This piece closes the cable end of a 15 kV elbow and carries earth from the cable's screen to the elbow's jacket. Measure x along the cable from the bushing axis, negative towards the cable.

The jacket's mouth is at x = −111 mm: 47 mm outside, with a recess 44 mm across and 8 mm deep. The bonded insulation inside is 41 mm across there. The cable's insulation is 15.9 to 18.7 mm across; its screen is cut back to x = −166 mm and is thicker still. A lug 16 mm across is crimped on the cable first and is pushed through the piece with it. Live parts end at x = −92 mm. The voltage is 8.3 kV to earth in service and 95 kV on impulse, so the field at the end of the screen must be eased. A 14 AWG earth wire is twisted on by hand.

Stay within x = −210 mm and 80 mm of width. It works under water. Moulds have straight cores only. We make 200,000 a year.

Earth has to pass through the piece and the cable has to stretch it, which points to conductive EPDM, injection moulded.

The bore is 15 mm from x = −166 to −150, so it grips 16 mm of bare insulation past the screen's edge. Behind that it ramps to 16.5 mm over the thicker screen, and it flares at the end for entry. Inwards from −150 the earthed surface leaves the cable on a 3 mm radius, climbs at 45° until it is about 3 mm clear of the bore line, then opens at about 16° to 41 mm. A sharp step there would concentrate the field.

The two cores meet in the narrow bore, and each draws straight out of its own end. The outside follows the cone, which keeps the wall there near 3 mm. A spigot 1.5 mm thick fills the jacket's recess. The earthing tab is 4 mm thick with a 3 mm hole, and lies in the plane where the tool parts.

The model, in CadQuery:

```python
"""Cable entrance."""

import cadquery as cq

SHIELD_R = 20.5
CONE_X = -111
CONE_R = 23.5
SEAM_R = 0.5
NECK_X, NECK_R, ENTRY_X = -146, 13.5, -187
TAB_X, TAB_Y, TAB_R, TAB_T, TAB_HOLE = -130, 22, 4.5, 4, 3
LAP_R, LAP_L = 22, 8  # spigot in the jacket's mouth
STRESS_X, SCREEN_X = -150, -166  # foot of the stress cone and edge of the cable's screen: the bore is tight between them
STRESS_NOSE, STRESS_RISE = 3, 3  # the earthed cone curves off the cable on this radius, and rises so far before it straightens
ENTRY_R, ENTRY_RAMP, ENTRY_LEAD = 8.25, 5, 1.5  # stretches over the cable's screen
CABLE_R = 7.5  # stretches over the lug, and over cable insulation of 15.9 to 18.7


def spun(*rows):
    """A half section turned about X. Rows are (along, radius), or (along, radius, corner radius)."""
    corners = [(row[0], row[1]) for row in rows]
    half = cq.Sketch().polygon(corners + corners[:1])
    for (x, y), row in zip(corners, rows):
        if len(row) == 3:
            half = half.reset().vertices(cq.selectors.NearestToPointSelector((x, y, 0))).fillet(row[2])
    return cq.Workplane("XY").placeSketch(half.reset()).revolve(360, (0, 0, 0), (1, 0, 0))


def lap_room():
    return spun((CONE_X, 0), (CONE_X, LAP_R), (CONE_X + LAP_L, LAP_R), (CONE_X + LAP_L, 0))


def stress_cone():
    """What the insulation fills inside the cable entrance."""
    x, r = STRESS_X + STRESS_NOSE / 2, CABLE_R + 0.2
    return spun((STRESS_X, 0), (STRESS_X, CABLE_R), (x, r, STRESS_NOSE), (x + STRESS_RISE, r + STRESS_RISE, 8),
                (CONE_X, SHIELD_R, 20), (CONE_X + LAP_L, SHIELD_R), (CONE_X + LAP_L, 0))


def entry_bore():
    return spun((STRESS_X, 0), (STRESS_X, CABLE_R), (SCREEN_X, CABLE_R), (SCREEN_X - ENTRY_RAMP, ENTRY_R),
                (ENTRY_X + 2 * ENTRY_LEAD, ENTRY_R), (ENTRY_X, ENTRY_R + ENTRY_LEAD), (ENTRY_X, 0))


def entrance_body():
    body = spun((CONE_X, 0), (CONE_X, CONE_R, SEAM_R), (NECK_X, NECK_R, 10), (ENTRY_X, NECK_R, 1.5), (ENTRY_X, 0))
    tab = (  # earthing tab for a 14 AWG wire
        cq.Workplane("XY")
        .polyline([(TAB_X, TAB_Y), (TAB_X - TAB_R, NECK_R - 2), (CONE_X, LAP_R - TAB_R - 0.5)])
        .close()
        .offset2D(TAB_R)
        .moveTo(TAB_X, TAB_Y)
        .circle(TAB_HOLE / 2)
        .extrude(TAB_T / 2, both=True)
    )
    return body.union(lap_room()).union(tab)


result = entrance_body().cut(stress_cone()).cut(entry_bore())
```
